Background: a mower's grass bag is lifted off and carried to the heap by a loop on the top bar of its wire frame.

- The bar is 7 mm round, level, and runs across the bag. All positions are from its centre.
- The loop's legs come out through two slits in the cloth, each 8 mm wide, centred 22 mm to the left and right of the middle.
- The cloth top rises rearward from the bar at 26°. The mower's open door leans over the bar at 55°. The loop lies between them and must touch neither.
- A gloved hand needs at least 100 mm of clear length.
- The full bag weighs 100 N and may hang from the loop's far end.
- Rain and wet grass.

The yearly need is 100,000.

The loop is a U of 7 mm S355 wire, bent once round and welded by both ends to the bar. Its legs are 44 mm apart between centres, to suit the slits, and the end is bent to a 21 mm radius, almost a half circle, so nothing sharp meets the hand.

It rises at 43°, which leaves 17° over the cloth for the fingers and 12° under the door. Reaching 121 mm from the bar, it has 114 mm clear inside.

The worst moment comes when the bag hangs free from the far end. Its tail sinks until the legs lie about level, so the whole weight is square to them. The lever from there to the bar's surface is 117.5 mm, which gives 100 × 0.1175 / 2 = 5.9 N m at the foot of each leg: about 175 MPa, half the 355 MPa at which S355 yields. Wire of 6 mm would see about 280 MPa.

The loop is zinc plated together with the frame, after welding.

CAD program (FreeCAD, mm):

```python
"""Bag handle."""

import math
import FreeCAD as App
import Part
from FreeCAD import Vector

HANDLE_SLOPE = 43
WIRE_D = 7
LOOP_L, LOOP_HALF = 121, 22


def polar(radius, angle, start=(0, 0)):
    return start[0] + radius * math.cos(math.radians(angle)), start[1] + radius * math.sin(math.radians(angle))


WIRE_R = WIRE_D / 2
LOOP_START = WIRE_R + 0.05
LOOP_BEND = LOOP_HALF - 1

right_start = Vector(LOOP_HALF, LOOP_START, 0)
right_end = Vector(LOOP_HALF, LOOP_L - LOOP_BEND, 0)
right_mid = Vector(*polar(LOOP_BEND, 45, (LOOP_HALF - LOOP_BEND, LOOP_L - LOOP_BEND)), 0)
top_right = Vector(LOOP_HALF - LOOP_BEND, LOOP_L, 0)
top_left = Vector(LOOP_BEND - LOOP_HALF, LOOP_L, 0)
left_mid = Vector(*polar(LOOP_BEND, 135, (LOOP_BEND - LOOP_HALF, LOOP_L - LOOP_BEND)), 0)
left_end = Vector(-LOOP_HALF, LOOP_L - LOOP_BEND, 0)
left_start = Vector(-LOOP_HALF, LOOP_START, 0)

path = Part.Wire([
    Part.LineSegment(right_start, right_end).toShape(),
    Part.Arc(right_end, right_mid, top_right).toShape(),
    Part.LineSegment(top_right, top_left).toShape(),
    Part.Arc(top_left, left_mid, left_end).toShape(),
    Part.LineSegment(left_end, left_start).toShape(),
])

profile = Part.Wire([Part.makeCircle(WIRE_R, right_start, Vector(0, 1, 0))])
handle = path.makePipeShell([profile], True, False)
result = handle.rotated(Vector(0, 0, 0), Vector(1, 0, 0), HANDLE_SLOPE)
Part.show(result)
```
